- Carries the skirt covers of a robot off its mast. One faces forward and one backward; both are the same piece.
- Datum: on the mast's face, midway between the two uprights, level with the lower cover screws. Heights are from there.
- Uprights: M5 threads at 70 mm to each side, 44 mm below. They are 25 mm wide.
- Covers: boss faces 75 mm out from the mast. Screws at ±112 mm, height 0, and at ±42 mm, height 60. The rear bracket uses only the lower pair.
- Front cover screws are driven from the mast side. Rear ones come from outside into nuts that the bracket must hold.
- Room: the covers narrow upward. At height 70 they leave about 100 mm to each side in the plane of the boss faces.
- Load: 20 N push on a cover.
- 2,000 a year.

Two sets of screws need a clear way for the driver, and this leads to a Z shape. The mast flange hangs below the web and the cover flange rises above it. The mast screws can then be reached from outside, under the cover flange, and the cover screws from the mast side.

20 N at the upper screws acts 104 mm above the mast screws, which is 2.1 N m. The 165 mm wide mast flange in 2.28 mm steel sees about 16 MPa across its screw holes.

The cover flange is 242 mm wide at the lower screws. Its upper corners are cut away, because the narrowing covers would meet them. The 5.4 mm cover holes pass a 4.2 mm tapping screw at the front and take a pressed-in M4 nut at the rear, so one laser-cut, zinc-plated piece serves both places. Three 34 mm holes save mass.

The model, in FreeCAD:

```python
"""Skirt bracket."""

import FreeCAD as App
import Part
from FreeCAD import Vector

SHEET_T = 2.28
MAST_X = 70
MAST_W = 25
MAST_D = 50
MAST_SIDE = MAST_X + MAST_W / 2
FIX_X = 42
SKIRT_REACH = 100
SKIRT_FIX_X, SKIRT_FIX_Z, APRON_FIX_Z = 112, 462, 522
DROP_WEB, DROP_FIX = 22, 44  # a bracket's web and mast screws lie so far below its lowest cover screw
X, Y, Z = Vector(1, 0, 0), Vector(0, 1, 0), Vector(0, 0, 1)


def both(points):
    """A right half, and back along its mirror image."""
    return [*points, *((-x, v) for x, v in reversed(points) if x)]


def prism(axis, a, b, points):
    """An outline drawn across x (y, z), y (x, z) or z (x, y), from a to b along it."""
    put = {"x": lambda u, v: Vector(a, u, v), "y": lambda u, v: Vector(u, a, v), "z": lambda u, v: Vector(u, v, a)}[axis]
    corners = [put(*p) for p in points]
    outline = Part.makePolygon(corners + corners[:1])
    return Part.Face(outline).extrude({"x": X, "y": Y, "z": Z}[axis] * (b - a))


SIDES = (1, -1)  # the robot's left, then its right


def holes(places, d, y, deep):
    """Drills for holes at x, z on a wall that faces forward."""
    return [Part.makeCylinder(d / 2, deep, Vector(x, y - deep / 2, z), Y) for x, z in places]


def folded(points, other, t, width):
    """A strip bent to a radius of one thickness: points (y, z) run along one face, other along the other face."""
    strip = prism("x", -width / 2, width / 2, points + other[::-1])
    # the first bend is hollow on the side of points, the second on the other side
    for r, corners in ((t, (points[1], other[2])), (2 * t, (other[1], points[2]))):
        edges = [e for e in strip.Edges
                 if any((e.CenterOfMass - Vector(0, y, z)).Length < 1e-4 for y, z in corners)]
        strip = strip.makeFillet(r, edges)
    return strip


def cross_bracket(reach, top, half):
    """A Z: one flange on the mast at y = 0, a level web, and a flange behind the covers."""
    face = reach - MAST_D / 2
    points = [(face - SHEET_T, top), (face - SHEET_T, -DROP_WEB), (0, -DROP_WEB), (0, -DROP_FIX - 10)]
    other = [(face, top), (face, -DROP_WEB - SHEET_T), (SHEET_T, -DROP_WEB - SHEET_T), (SHEET_T, -DROP_FIX - 10)]
    bracket = folded(points, other, SHEET_T, 2 * max(half, MAST_SIDE))
    bracket = bracket.common(prism("z", -99, 199, both([(MAST_SIDE, -5), (MAST_SIDE, 12), (half, face - 14), (half, face + 5)])))
    bracket = bracket.cut(holes([(s * MAST_X, -DROP_FIX) for s in SIDES], 5.5, 0, 10))
    return bracket, face


rise, half = APRON_FIX_Z - SKIRT_FIX_Z, SKIRT_FIX_X + 9
part, face = cross_bracket(SKIRT_REACH, rise + 10, half)
part = part.cut([prism("y", 50, 99, [(s * (half + 1), 8), (s * (FIX_X + 10), rise + 11), (s * (half + 1), rise + 11)]) for s in SIDES])
part = part.cut(holes([(s * x, z) for s in SIDES for x, z in ((SKIRT_FIX_X, 0), (FIX_X, rise))], 5.4, face, 10))
part = part.cut(holes([(0, 26), (56, 16), (-56, 16)], 34, face, 10))

result = part.removeSplitter()
Part.show(result)
```
